- Swinging gear case that carries the left drive wheel of a 3.2 kg floor robot; 100,000 a year.
- Datum: pivot axis; x rearward, y up, z outward from the motor's mounting face.
- Motor on the pivot, inboard: 24.4 across, 30.8 long, nose 6.2, two M3 holes 17 apart.
- Pivot bearing: bore 27.7 in a wall from z = -23 to about -25.3.
- Gears, tip radius: 12.4 at x = 15, 13.7 at 31.8, 15.3 at 50.7, between z = 2 and 14. The first two turn on 2 mm pins.
- Axle at x = 50.7 in two bushes, 9 across and 4 long; the wheel's mid-plane is z = -11. The wheel is 60 across, from z = -1 to -21; toward the case its hub is hollow, 43 across, down to z = -12.
- A cover closes the outer side.
- Spring pulls 10 N rearward at y = 26.5, z = 12.3.
- Stops: above, y = 21 at x = 36, z = 5; after 24 degrees' drop, a face at x = 13.8, z = 6 to 8.
- Drop switch: the drop must press its lever's tip, at y = 23 to 27, z = 2, from x = 9.3 past 12.3, where it trips.
- Wheel load 16 N, torque 0.4 N m; dust and hair.

This case holds gear centres, bearings and motor at once, so it must stay stiff under a steady load. I mould it in PA6-GF30, with 2.2 mm walls that follow the gears between two round ends.

A sleeve round the motor is also the inner pivot journal, 27.4 across. That saves a separate bearing, though its wall is only about 1 mm at the open end. The axle boss reaches inward to z = -11, the wheel's mid-plane, so the inner bush sits almost under the load and the axle hardly bends.

A finger 3 thick and 13 wide rises to y = 30.5. It takes the spring at a small eye, and its top corner meets the drop stop. Its inboard edge presses the drop switch's lever to about x = 13.5. The pull bends it by 10 x 11.6 = 116 N mm, about 6 MPa. One of three screw ears doubles as the upper stop. A raised lip at the rim laps into the cover and keeps hair out. Pin seats are 1.98, for a press fit.

The part in build123d (millimetres):

```python
"""Left gear arm."""

import math
from build123d import *

THIN = 2.2
DRAFT = 0.6
CORNER = 1
SMALL_PILOT = 1.7
SIDES = (-1, 1)  # below and above the pivot
HOLLOW = -1
PINION_TEETH = 12
WHEEL_STAGES = [(0.5, 48), (0.6, 44), (0.7, 42)]  # module, teeth of the wheel: 51.3 to 1
WHEEL_SHAFTS = [(sum(m * (PINION_TEETH + z) / 2 for m, z in WHEEL_STAGES[:k]), 0) for k in range(4)]
ARM = WHEEL_SHAFTS[3][0]
ARM_Y = 106.5
ARM_ENDS = (14.9, 18.2)
ARM_FLOOR = 1.8
ARM_SPLIT = 13.2
ARM_ROOF = 14.2
ARM_EARS = [(10, 17.4), (36, 18.6), (23, -17.4)]
EAR_D = 5
WHEEL_LAYERS, GEAR_PLAY = [(2.2, 5.2), (5.7, 9.2), (9.6, 13.8)], 0.2
WHEEL_THRUST = 4.8
GATE_TRACK, GATE_TRACK_DEPTH = 1.7, 0.5  # the vestige of a gear's gate circles its boss; where the case is near, the track is sunk
PIN_GRIP = 1.98
WHEEL_PIN_Z = (-1.8, -0.2)
MOTOR_NOSE = 6.2
MOTOR_HOLES = 17
CAN_D = 24.4
JOURNAL_D = 27.4
BUSH_D = 9
BUSH_L = 4
AXLE_BOSS = -11
FINGER_W, FINGER_TOP, SPRING_LEVER, EYE_W, EYE_L, EYE_T = 3, 30.5, 26.5, 4.4, 5, 1.8
WELL_Y = (83.5, 124)


def polar(r, angle, at=(0, 0)):
    return (at[0] + r * math.cos(math.radians(angle)), at[1] + r * math.sin(math.radians(angle)))


def lean(height, draft=DRAFT):
    return abs(height) * math.tan(math.radians(draft))


def rect(x0, x1, y0, y1, r=0):
    with BuildSketch() as sketch:
        with Locations(((x0 + x1) / 2, (y0 + y1) / 2)):
            RectangleRounded(abs(x1 - x0), abs(y1 - y0), r) if r else Rectangle(abs(x1 - x0), abs(y1 - y0))
    return sketch.face()


def disc(d, at=(0, 0)):
    with BuildSketch() as sketch:
        with Locations(at):
            Circle(d / 2)
    return sketch.face()


def slot(a, b, width):
    with BuildSketch() as sketch:
        SlotCenterPoint(((a[0] + b[0]) / 2, (a[1] + b[1]) / 2), b, width)
    return sketch.face()


def merged(faces, less=(), within=None, r=0):
    """Faces joined, less others, kept within one more, with all corners rounded to r."""
    with BuildSketch() as sketch:
        for face in faces:
            add(face)
        for face in less:
            add(face, mode=Mode.SUBTRACT)
        if within:
            add(within, mode=Mode.INTERSECT)
        if r:
            fillet([v for v in sketch.vertices() if len([e for e in sketch.edges() if v in e.vertices() and not e.is_closed]) == 2], r)
    return sketch.face()


def prism(face, z0, z1, draft=DRAFT):
    """The sketch at z0, extruded to z1 with its sides leaning in by the draft (out, if that is negative)."""
    solid = Solid.extrude(face.moved(Pos(0, 0, z0)), (0, 0, z1 - z0))
    if not draft:
        return solid
    walls = [f for f in solid.faces() if abs(f.normal_at().Z) < 0.5]
    return solid.draft(walls, Plane((0, 0, z0), z_dir=(0, 0, z1 - z0)), draft)


def revolved(profile, at=(0, 0)):
    """A closed profile of (radius, z) turned about an axis along z; a third number rounds that corner."""
    face = Face(Wire.make_polygon([(r, 0, z) for r, z, *_ in profile]))
    for r, z, rounding in (corner for corner in profile if len(corner) == 3):
        face = face.fillet_2d(rounding, [face.vertices().sort_by_distance((r, 0, z))[0]])
    return Solid.revolve(face, 360, Axis.Z).moved(Pos(*at))


def taper(d0, z0, d1, z1, at=(0, 0)):
    return revolved([(0, z0), (d0 / 2, z0), (d1 / 2, z1), (0, z1)], at)


def cut(solids):
    add(solids, mode=Mode.SUBTRACT)


def pad(face, z0, z1, draft=DRAFT):
    add(prism(face, z0, z1, draft))


def pocket(face, z0, z1, draft=DRAFT):
    cut(prism(face, z0, z1, draft))


def posts(spots, d, root, top):
    """Drafted posts, d across at their free end."""
    return [taper(d + 2 * lean(top - root), root, d, top, at) for at in spots]


def cores(spots, d, mouth, bottom, drafted=False):
    """Core pins, d across at the mouth."""
    return [taper(d, mouth, d - 2 * lean(bottom - mouth) * drafted, bottom, at) for at in spots]


def bosses(*sizes):
    add(posts(*sizes))


def holes(*sizes):
    cut(cores(*sizes))


def pilots(spots, d, mouth, bottom):
    """Drafted holes for thread-forming screws, d across at half depth."""
    holes(spots, d + lean(bottom - mouth), mouth, bottom, True)


def seats(spots, d, mouth, bottom, lead=0.3):
    """Straight holes with a lead-in."""
    way = math.copysign(lead, bottom - mouth)
    cut([revolved([(0, mouth), (d / 2 + lead, mouth), (d / 2, mouth + way), (d / 2, bottom), (0, bottom)], at) for at in spots])


def corners(part, way, edges=None):
    """The edges, of the whole part or of those given, at which two faces meet in a sharp HOLLOW or RIDGE."""
    sides = {edge: [] for edge in edges or part.edges()}
    for face in part.faces():
        for edge in face.edges():
            if edge in sides:
                sides[edge].append((face.normal_at(edge @ 0.5), edge))
    pairs = (pair for pair in sides.values() if len(pair) == 2)
    sharp = [edge for (first, edge), (second, _) in pairs if way * first.cross(second).dot(edge % 0.5) > 0.5]
    return sorted(sharp, key=lambda edge: [round(v, 2) for v in edge @ 0.5])


def level(edges, z):
    return ShapeList(edge for edge in edges if all(abs((edge @ t).Z - z) < 0.01 for t in (0, 0.5, 1)))


def blunt(solid, z, r):
    """The solid with its edges at height z rounded."""
    return solid.fillet(r, level(solid.edges(), z))


def blend(body, solids, r, where=lambda at: True):
    """Adds the solids and rounds the inside corners in which they meet the body."""
    add(solids)
    hollows = corners(body.part, HOLLOW, body.edges(Select.LAST))
    fillet([edge for edge in hollows if where(edge @ 0.5) and any(solid.distance_to(edge @ 0.5) < 0.001 for solid in solids)], r)


def gate_track(at, thrust):
    return merged([disc(thrust + 2 * GATE_TRACK + 0.4, at)], [disc(thrust + 0.1, at)])


def arm_outline(grow):
    """Two round ends and their tangents."""
    r0, r1 = (r + grow for r in ARM_ENDS)
    angle = 90 + math.degrees(math.asin((r1 - r0) / ARM))
    a, b = polar(r0, angle), polar(r1, angle, (ARM, 0))
    with BuildSketch() as sketch:
        with BuildLine():
            ThreePointArc(a, (-r0, 0), (a[0], -a[1]))
            Line((a[0], -a[1]), (b[0], -b[1]))
            ThreePointArc((b[0], -b[1]), (ARM + r1, 0), b)
            Line(b, a)
        make_face()
    return sketch.face()


def arm_rim(ear):
    return merged([arm_outline(0), *[slot((x, y * 0.6), (x, y), ear) for x, y in ARM_EARS]])


inner, outer = ARM_Y - WELL_Y[0], ARM_Y - WELL_Y[0] + THIN + 0.8
first, second, axle = WHEEL_SHAFTS[1:]
with BuildPart() as arm:
    pad(arm_rim(EAR_D), ARM_SPLIT, 0)
    pad(rect(-FINGER_W / 2, FINGER_W / 2, ARM_ENDS[0] - 1, FINGER_TOP), ARM_SPLIT, 0)
    fillet(corners(arm.part, HOLLOW), CORNER)
    pad(merged([rect(0, FINGER_W / 2 + EYE_L, SPRING_LEVER - EYE_W / 2, SPRING_LEVER + EYE_W / 2, 1)], [disc(1.8, (EYE_L - 0.8, SPRING_LEVER))]), ARM_SPLIT, ARM_SPLIT - EYE_T, 0)
    pad(arm_outline(1 - THIN), ARM_SPLIT, ARM_ROOF - 0.1, 0)  # lap
    cut(blunt(prism(arm_outline(-THIN), ARM_ROOF, ARM_FLOOR, 0.8), ARM_FLOOR, CORNER))
    # Motor sleeve, which is the inner journal; axle boss; seats of the gear pins
    blend(arm, posts([axle], BUSH_D + 4, 0.5, AXLE_BOSS), CORNER)
    add(revolved([(0, 0), (JOURNAL_D / 2 + 0.9, 0), (JOURNAL_D / 2 + 0.55, GEAR_PLAY - inner), (JOURNAL_D / 2, GEAR_PLAY - inner), (JOURNAL_D / 2 - 0.06, -outer), (0, -outer)]))
    for at, z, face in zip((first, second), WHEEL_PIN_Z, (WHEEL_LAYERS[0][0], WHEEL_LAYERS[1][0])):
        bosses([at], 4.8, 0.5, z - 1.2)
        bosses([at], WHEEL_THRUST, 0.5, face - GEAR_PLAY)
        seats([at], PIN_GRIP, face - GEAR_PLAY, z)
    pocket(gate_track(first, WHEEL_THRUST), ARM_FLOOR, ARM_FLOOR - GATE_TRACK_DEPTH, 10)
    cut(blunt(taper(CAN_D + 0.9, -outer, CAN_D + 0.15, 0), 0, CORNER))
    holes([(0, 0)], MOTOR_NOSE + 0.1, 0, ARM_FLOOR)
    holes([(0, s * MOTOR_HOLES / 2) for s in SIDES], 3.3, 0, ARM_FLOOR)
    seats([axle], BUSH_D - 0.08, ARM_FLOOR, ARM_FLOOR - BUSH_L - 0.3)
    seats([axle], BUSH_D - 0.08, AXLE_BOSS, AXLE_BOSS + BUSH_L + 0.3)
    holes([axle], BUSH_D - 1, ARM_FLOOR - BUSH_L, AXLE_BOSS, True)
    pilots(ARM_EARS, SMALL_PILOT + 0.05, ARM_SPLIT, 5)

result = arm.part
```
